- Bearing for the swivelling stem of a mower's caster; one sits at each end of a plastic boss 24 mm long.
- Stem: stainless rod, 8 mm, turning slowly and endlessly.
- Seat in the boss: 12.0 mm bore, 6 mm deep, narrowing to 11.2 mm beyond. The boss is about 17 mm across at its end.
- At the lower end a steel washer of 16 mm bears upward against the bush, 2 mm from the boss. At the upper end a clip sits 2.2 mm from it.
- Worst load: 83 N upward through the washer, acting 25 mm off the stem, which gives about 115 N sideways on each bush.
- Soil and water, no lubrication. 80,000 a year.

Acetal runs dry on stainless steel and hardly swells in water, so it needs no grease. Four to a mower justify a mould.

One shape serves both ends. The spigot is 12.19 mm in a 12.0 mm seat, a press fit, and its last 0.6 mm tapers to lead it in. Pressing can close the bore by up to the same 0.19 mm, so I make it 8.24 mm, and at least 0.05 mm of play is left on the rod.

The flange is 2 mm thick and 17 mm across, so the whole washer lies on it; 83 N over some 146 mm² is 0.6 MPa. The bore is 8 mm long with the flange, and the sideways 115 N presses it with under 2 MPa.

CAD program (CadQuery, mm):

```python
"""Caster bush."""

import cadquery as cq

# The profile (r, z) revolved about an upright axis.
profile = [(4.12, 2), (8.5, 2), (8.5, 0), (12.19 / 2, 0), (12.19 / 2, -5.4), (5.6, -6), (4.12, -6)]

bush = cq.Workplane("XZ").polyline(profile).close().revolve(360, (0, 0, 0), (0, 1, 0))

result = bush
```
